The load deck of a hospital robot; exchangeable tops bolt to it. Datum: its centre, x lengthwise.
- Stands on four posts with M8 threads at (±250, ±200).
- Tops: M8 at (±300, ±200), the common pattern, and for a lamp top also at (±156, ±200) and (±228, ±235). Two 8 mm dowels at (±335, 0). Screws come from above; nobody can hold a nut below.
- A top's floor, 746 × 610 mm, lies flat on it, so nothing may stand up but the dowels.
- A sheet-metal skirt hangs from it, with M5 threads at (±350, ±120) and (±350, ±255).
- Fuses below are reached through an opening of 200 × 90 mm at (0, −205).
- Load: 1,000 N.
- Its edge is touched and wiped.
- 60 a year.

Stiffness and flush screws settle the thickness. Taken as a beam over the posts' 500 mm, 1,000 N in the middle bends a 6.35 mm plate by 3.4 mm at 36 MPa, counting only the 520 mm beside the fuse opening. At 4.76 mm it would sag about 8 mm. An M8 countersink is also 4.5 mm deep, which leaves 1.9 mm of straight hole here and almost none in the thinner plate.

The material is 6061-T6, laser-cut to 746 × 610 mm and anodised. The screw holes are drilled and countersunk in a jig.

The twelve M8 points for tops have 10.5 mm holes for self-clinching nuts pressed in from below, so tops are bolted from above. The dowel holes are reamed to 7.98 mm, which holds the pins by a light press. A 0.3 mm chamfer round the upper rim takes off the edge that hands meet there. Hands also reach through the fuse opening, whose edges would be sharp from the laser, so the blank is brushed on both faces, which rounds the opening and the lower rim by 0.3 mm; the program draws these edges square. Brushing comes before the holes are drilled, because self-clinching nuts need square-edged holes, and before anodising.

The part in build123d (millimetres):

```python
"""Deck."""

import math
from build123d import *

T_COVER = 1.52
T_DECK = 6.35
EDGE_BREAK = 0.3  # routed round the upper rim
# The fuse opening and the lower rim are brushed round by as much, before the holes are drilled; these edges are drawn square
CLEAR = {3: 3.4, 4: 4.5, 5: 5.5, 6: 6.6, 8: 9, 12: 13}  # clearance holes
SUNK = {3: 6.72, 4: 8.96, 5: 11.2, 6: 13.44, 8: 17.92}  # heads to ISO 10642
CLINCH = {3: 4.2, 4: 5.4, 5: 6.4, 8: 10.5}  # holes for self-clinching nuts


def four(x, y):
    return [(x, y), (x, -y), (-x, -y), (-x, y)]


def opposite(points):
    """The points, then their twins half a turn round the middle."""
    return [*points, *[(-x, -y) for x, y in points]]


POSTS = four(250, 200)
DECK_L, DECK_W = 746, 610
DECK_SCREWS = four(350, 120) + four(350, 255)
FUSE_WINDOW, FUSE_WINDOW_Y = (200, 90), -205  # over the fuses
DOWELS = opposite([(335, 0)])
DOWEL_SEAT = 7.98
TOWER_X = 228
COLUMN_Y = 235
SHOES = four(TOWER_X, COLUMN_Y)
TOWER_SCREWS = four(72, 200)
PILLARS = opposite([(x - TOWER_X, y) for x, y in TOWER_SCREWS])  # the outer four are the deck's 600 x 400 pattern


def outline(*corners):
    """A flat face through corners (x, y) or (x, y, radius)."""
    if sum(a[0] * b[1] - a[1] * b[0] for a, b in zip(corners, corners[1:] + corners[:1])) < 0:
        corners = corners[::-1]
    points, turns, edges = [Vector(*c[:2]) for c in corners], [], []
    for k, here in enumerate(points):
        back, on = (points[k - 1] - here).normalized(), (points[(k + 1) % len(points)] - here).normalized()
        radius, half = (*corners[k], 0)[2], math.radians(back.get_angle(on)) / 2
        reach = radius / math.tan(half)
        turns.append((here + back * reach, here + (back + on).normalized() * radius * (1 / math.sin(half) - 1) if radius else None, here + on * reach))
    for before, (start, middle, end) in zip(turns[-1:] + turns, turns):
        if (start - before[2]).length > 1e-6:
            edges.append(Edge.make_line(before[2], start))
        if middle is not None:
            edges.append(Edge.make_three_point_arc(start, middle, end))
    return Face(Wire(edges))


def holes(points, d, depth=None, on=Location()):
    with Locations(*[on * Pos(*p) for p in points]):
        Hole(d / 2, depth)


def sunk_holes(points, size, on):
    with Locations(*[on * Pos(*p) for p in points]):
        CounterSinkHole(CLEAR[size] / 2, SUNK[size] / 2, counter_sink_angle=90)


def window(shape, on, depth=2 * T_COVER):
    """Cuts a sketch through the wall at that place."""
    extrude(on * shape, depth, both=True, mode=Mode.SUBTRACT)


def panel(length, width, r=0):
    return outline(*[(x, y, r) for x, y in four(length / 2, width / 2)])


with BuildPart() as deck:
    extrude(panel(DECK_L, DECK_W, 3), T_DECK)
    chamfer(deck.edges().group_by(Axis.Z)[-1], EDGE_BREAK)
    sunk_holes(POSTS, 8, Pos(0, 0, T_DECK))
    sunk_holes(DECK_SCREWS, 5, Pos(0, 0, T_DECK))
    holes(PILLARS + SHOES, CLINCH[8])
    window(panel(*FUSE_WINDOW, 10), Pos(0, FUSE_WINDOW_Y), 2 * T_DECK)
    holes(DOWELS, DOWEL_SEAT)

result = deck.part
```
